Clamp screws at 500 V DC lie open at the front of a small terminal tub, and this piece covers them. Heights are from the axis of the tub's wires. The tub measures 34.2 × 13.2 mm there, tapers 1° a side, and ends in a rim at 11 mm, with the live bar 1 mm below the rim. Wire sleeves leave both long sides and reach up to 4.4 mm. Each short end has a barb 4 mm wide that stands out 0.5, with its catching face at height 0. The cover goes on by hand after wiring and comes off for service, a few times in its life. Creepage from the bar to its edge must be 8 mm. Expect air at 80 °C and 20,000 a year.

The sleeves and the creepage set the skirt. On the long sides it stops at 4.6 mm, just above the highest sleeve. The path from the bar over the rim and down to that edge is still over 8 mm.

At the short ends the skirt continues to 2 mm below the axis as two legs, each 8 mm wide. A window 4.4 × 2.2 mm in each leg drops over the barb. Two small slides in the mould open these windows.

Walls are 1.1 mm thick in flame-retardant PA6. A leg must bend about 0.42 mm to pass its barb. At the last moment the strain is 1.5 × 1.1 × 0.42 / 4.6² = 3.3 %. That is high for a flame-retardant grade fresh from the mould, so the snap needs a trial on dry parts.

The inside is 34.4 × 13.4 mm at the edge and narrows by 0.6° a side. The long front edges are rounded.

The part in build123d (millimetres):

```python
"""Junction cap."""

from build123d import *

DRAFT = 1
LOW_DRAFT = 0.6
PLAY = 0.2
BAR = (31, 10, 15)
JUNCTION_WALL = 1.4
JUNCTION_TOP = 11
TUB = (BAR[0] + 0.4 + 2 * JUNCTION_WALL, BAR[1] + 0.4 + 2 * JUNCTION_WALL)
BARB, CAP_SKIRT, CAP_WINDOW = (0.5, 4), 4.6, 2.2
CUT = Mode.SUBTRACT


def rect(w, h, r=0, at=((0, 0),)):
    with BuildSketch() as s, Locations(*at):
        RectangleRounded(w, h, r) if r else Rectangle(w, h)
    return s.sketch


def pull(sketch, start, end, draft=0, mode=Mode.ADD, plane=Plane.XY):
    """Extrudes a sketch from start to end along the plane's normal, narrowing by the draft."""
    with BuildPart() as prism:
        for face in sketch.faces():
            extrude(face if face.normal_at().Z > 0 else -face, abs(end - start), taper=draft)
    solid = prism.part if end > start else prism.part.mirror(Plane.XY)
    add(plane.offset(start).location * solid, mode=mode)


inner, wall, rim = (TUB[0] + 0.2, TUB[1] + 0.2), 1.1, -2
with BuildPart() as hollow:
    pull(rect(*inner), rim, JUNCTION_TOP + 3, LOW_DRAFT)
    fillet(hollow.edges().group_by(Axis.Z)[-1].filter_by(Axis.X), 3.9)
with BuildPart() as p:
    pull(rect(inner[0] + 2 * wall, inner[1] + 2 * wall), rim, JUNCTION_TOP + 3 + wall, LOW_DRAFT)
    fillet(p.edges().group_by(Axis.Z)[-1].filter_by(Axis.X), 3.9 + wall)
    add(hollow.part, mode=CUT)
    pull(rect(TUB[0] + 6, 8, at=[(0, 8), (0, -8)]), rim, CAP_SKIRT, DRAFT, CUT)  # leaves a springy leg at each end
    pull(rect(TUB[0] + 6, BARB[1] + 2 * PLAY), 0, CAP_WINDOW, mode=CUT)  # windows for the barbs

result = p.part
```
